A hydraulic cylinder swings the tool of a vineyard machine 20 degrees to each side. We need the upright pin that joins its rod to the tool's two levers.

The levers are 10 mm plates, one above the other, 70 mm over their outer faces, with holes reamed to 16 mm. Between them sits the cylinder's eye, 49 mm high with a 16.1 mm bore. With the tool straight, both levers reach into a steel channel whose flanges lie 7 mm above and 7 mm below them; with the rod fully out, the pin stands clear of the channel's end. The cylinder has a 32 mm piston and its relief valve opens at 180 bar.

The pin is put in from above and must come out in the field with hand tools. It gets dust, rain and a little grease, and turns slowly all day while the machine follows the row. 20 a year.

The relief valve sets the load: 804 mm² × 18 MPa = 14.5 kN. Shear is small, but the pin also bends between the levers. With the eye's load spread over 49 mm and the plates' middles 60 mm apart, it sees about 129 N·m, or 320 MPa on a 16 mm section. Plain structural steel would have almost no margin, and would wear in the eye. I choose 42CrMo4, turned, hardened on the shank and ground.

The shank is 15.95 mm, which leaves 0.05 mm in the reamed levers. A 24 mm head, 3 mm thick, stops it from above. Below, a standard circlip snaps into a groove 70.8 mm under the head, giving 0.8 mm of end play over the levers, so pliers are enough to free it. The rod must first be run fully out: with the tool straight, the channel leaves only 4 mm over the head and 1.2 mm under the tail, and the pin can't be drawn. The tail end is chamfered to find the holes, and has a centre for the grinding.

CAD program (build123d, mm):

```python
"""Lever pin, drawn upside down: the head's underside lies on z = 0 and the tail points up."""

from build123d import *

CENTRE_HOLE = (4.6, 4)  # 60 degrees, across and deep
RUN = 0.05  # play of a pin in its reamed hole, taken off the pin
END_PLAY = 0.8
CIRCLIP = {16: (15.2, 1, 3.7), 20: (19, 1.2, 4), 25: (23.9, 1.2, 4.4)}  # DIN 471, by shaft: groove, thickness, lug
LINK_T = 12
LINK_Y = 30.5
CHEEK_T = 10
LINK_OUT = LINK_Y + LINK_T
KING_LUG_Z = 72
KING_LUG_T = 10
SWING_Z = -107
CHANNEL_H = 96


def outline(*corners):
    """A polygon; a third number rounds that corner."""
    points = [corner[:2] for corner in corners]
    turning = sum(a[0] * b[1] - a[1] * b[0] for a, b in zip(points, points[1:] + points[:1]))
    with BuildSketch() as sketch:
        Polygon(*(points if turning > 0 else points[::-1]), align=None)
        for x, y, *radius in corners:
            if radius and radius[0]:
                fillet(sketch.vertices().sort_by_distance((x, y, 0))[0], radius[0])
    return sketch.sketch


def turned(*profile):
    """A piece of revolution about z from its (diameter, z) corners."""
    with BuildPart() as part:
        revolve(Plane.XZ * outline(*[(d / 2, z) for d, z in profile]), Axis.Z)
    return part.part


def clip_groove(d, z):
    """Corners of a DIN 471 groove that begins at z, for turned()."""
    groove, thickness, _ = CIRCLIP[d]
    return [(d - RUN, z), (groove, z), (groove, z + thickness + 0.1), (d - RUN, z + thickness + 0.1)]


def pin_profile(d, grip):
    end = grip + 5
    return [(0, -3), (d + 8, -3), (d + 8, 0), (d - RUN, 0), *clip_groove(d, grip), (d - RUN, end - 1), (d - RUN - 2, end), (CENTRE_HOLE[0], end), (0, end - CENTRE_HOLE[1])]


PINS = {  # diameter and grip
    "Link pin": (20, 2 * LINK_OUT + END_PLAY),
    "Tower pin": (20, 2 * (LINK_OUT + 0.5 + CHEEK_T) + END_PLAY),
    "King pin": (25, KING_LUG_T - 2 * SWING_Z + END_PLAY),
    "Lever pin": (16, -2 * (SWING_Z + KING_LUG_Z) + END_PLAY),
    "Channel pin": (16, CHANNEL_H + END_PLAY),
}

result = turned(*pin_profile(*PINS['Lever pin']))
```
